Straps hold a pad against the kneecap of a leg brace; each is a pair of ends that close over each other in front, and this part is one end. Its datum is an M5 screw with a 15 mm washer on the outer face of the knee hinge. Above and below that screw, 14 mm away, are rivet heads 8.75 mm across and 3 mm high, which the strap must not lie on. The hinge's two outer faces are 174 mm apart, and the front of the pad is 71 mm ahead of the screws. Whichever end closes on the outside runs one strap thickness further forward. The knee can pull each end with 270 N. The pad is sewn to two such straps, one above and one below the knee and 111 mm apart, so both must turn on their screws, by some 30°, as the wearer eases them and sits. The wearer opens it by hand and washes it. A set has eight ends, so 160 are cut a year.

With 160 a year, one pattern for left, right, inner and outer ends saves sorting. The strap is cut from 50 mm webbing, 2 mm thick and faced with hook and loop, and shaped over a form with a 55 mm corner.

It starts 14 mm behind the screw and ends 28 mm past the middle of the knee, about 182 mm in all. Two ends so overlap by 56 mm. At 270 N the closure sees 270 / (56 × 50) = 0.10 MPa of shear, which is high for hook and loop, so it needs a pull test.

A shouldered spacer at the screw lifts the strap 3.5 mm off the hinge, over the 3 mm rivet heads, so that it can turn by the 30° that sitting asks. Flat on the hinge, with 10 mm holes round those heads, it would catch on them after less than 7°. It turns on the spacer's 8 mm neck, in a hole 8.2 mm wide. This is a slot, 2 mm longer than wide: the same strap then fits as the inner or the outer end.

Two things are asked of the hinge's designer for each end: the spacer, of stainless steel, 15 mm across and 3.5 mm thick, with a neck 2.3 mm high and a 5.5 mm bore; and a screw 4 mm longer, M5 x 16. The screw is tightened fully on the neck, with medium thread-locker, and the 2 mm webbing keeps 0.3 mm of play under the washer. On a plain spacer the screw would have to stay loose for the strap to turn, and the pull, 4.5 mm off the hinge, would bend it. The washer doesn't clamp the webbing, and the edge of the hole takes the 270 N alone, so the pull test must load that too.

CAD program (build123d, mm):

```python
"""One end of a knee strap. The origin is midway between the hinge's two outer faces, level with the screws; -y is forward and z is up."""

import math
from build123d import *

SHEET_23 = 2.28
SHEET_30 = 3.04
PLATE_48 = 4.76
PLATE_95 = 9.53
WEB = 2
WEB_WIDE = 50
STRAP_END = 20
PIVOT_SHORT = 6.5
FOOT_X = 125
BAR_T = PLATE_48
FOOT_HALF = 61
STIRRUP_X = FOOT_HALF + SHEET_30  # from the foot's middle
TONGUE_T = 4.6
SHANK_OUT = FOOT_X + STIRRUP_X + 1.5 * BAR_T  # middles of the uprights
THIGH_OUT = SHANK_OUT - (BAR_T + TONGUE_T) / 2
MEDIAL_T = 16
MEDIAL_X = MEDIAL_T / 2 + PIVOT_SHORT + 0.1  # inner face of the brackets
THIGH_IN = MEDIAL_X + PLATE_95 + BAR_T / 2
KNEE_GRIP = BAR_T + 2 * SHEET_23
KNEE_SPACER_T, KNEE_NECK = 3.5, 8  # a shouldered spacer lifts the strap over the rivets' heads; the strap turns on its neck
KNEE_FRONT = -72


def course(points, closed=False):
    """Straights and arcs through corners (u, v) or (u, v, radius): for each its start, direction, length and turn in degrees."""
    spots, legs, count = [Vector(p[0], p[1]) for p in points], [], len(points)
    ways = [(spots[(k + 1) % count] - spots[k]).normalized() for k in range(count if closed else count - 1)]
    turns = [math.degrees(math.atan2(ways[k - 1].cross(ways[k]).Z, ways[k - 1].dot(ways[k]))) if len(p) > 2 else 0 for k, p in enumerate(points)]
    backs = [p[2] * math.tan(math.radians(abs(t) / 2)) if t else 0 for p, t in zip(points, turns)]
    for k, way in enumerate(ways):
        after = (k + 1) % count
        straight = (spots[after] - spots[k]).length - backs[k] - backs[after]
        if straight > 1e-6:
            legs.append((spots[k] + way * backs[k], way, straight, 0))
        if turns[after]:
            legs.append((spots[after] - way * backs[after], way, points[after][2] * math.radians(abs(turns[after])), turns[after]))
    return legs


def on_leg(leg, share, left=0.0):
    start, way, length, turn = leg
    side = Vector(-way.Y, way.X)
    if not turn:
        return start + way * length * share + side * left
    radius, angle = length / math.radians(turn), math.radians(turn * share)
    return start + side * radius + (way * math.sin(angle) - side * math.cos(angle)) * (radius - left)


def edges_of(legs, left=0.0):
    return [Edge.make_three_point_arc(*(on_leg(leg, t, left) for t in (0, 0.5, 1))) if leg[3] else Edge.make_line(on_leg(leg, 0, left), on_leg(leg, 1, left)) for leg in legs]


def strip(points, thick):
    """The edge-on section of a bent strip."""
    one, other = (edges_of(course(points), way * thick / 2) for way in (1, -1))
    return Face(Wire([*one, Edge.make_line(one[-1] @ 1, other[-1] @ 1), *other[::-1], Edge.make_line(other[0] @ 0, one[0] @ 0)]))


def bent(points, thick, wide, corner=0.0, plane=Plane.XY):
    """Adds a strip that follows a course in the plane, with rounded corners."""
    with BuildPart() as blank:
        extrude(plane * strip(points, thick), amount=wide / 2, both=True)
        if corner:
            fillet(blank.edges().filter_by(GeomType.LINE).filter_by(lambda e: abs(e.length - thick) < 1e-4), corner)
    add(blank.part)


def half_strap(half, front, radius, lap, back=STRAP_END):
    """One of two like straps that close over each other with hook and loop; it is fixed at x = half, y = 0."""
    return [(half, back), (half, front, radius), (-lap, front)]


KNEE_STRAP_HALF = (THIGH_OUT - THIGH_IN + KNEE_GRIP + WEB) / 2 + KNEE_SPACER_T
KNEE_STRAP = half_strap(KNEE_STRAP_HALF, KNEE_FRONT, 55, 28, 14)
KNEE_STRAP_HOLES = [(0, KNEE_NECK + 0.2)]  # free to turn on the spacer's neck
points = KNEE_STRAP
wide = WEB_WIDE
holes = KNEE_STRAP_HOLES

with BuildPart() as strap:
    bent(points, WEB, wide, 4)
    with BuildSketch(Plane.YZ.offset(points[0][0] - WEB)):
        for z, d in holes:
            with Locations((WEB / 2, z)):
                SlotCenterToCenter(WEB, d)  # the outer strap sits one thickness further out
    extrude(amount=2 * WEB, mode=Mode.SUBTRACT)

result = strap.part
```
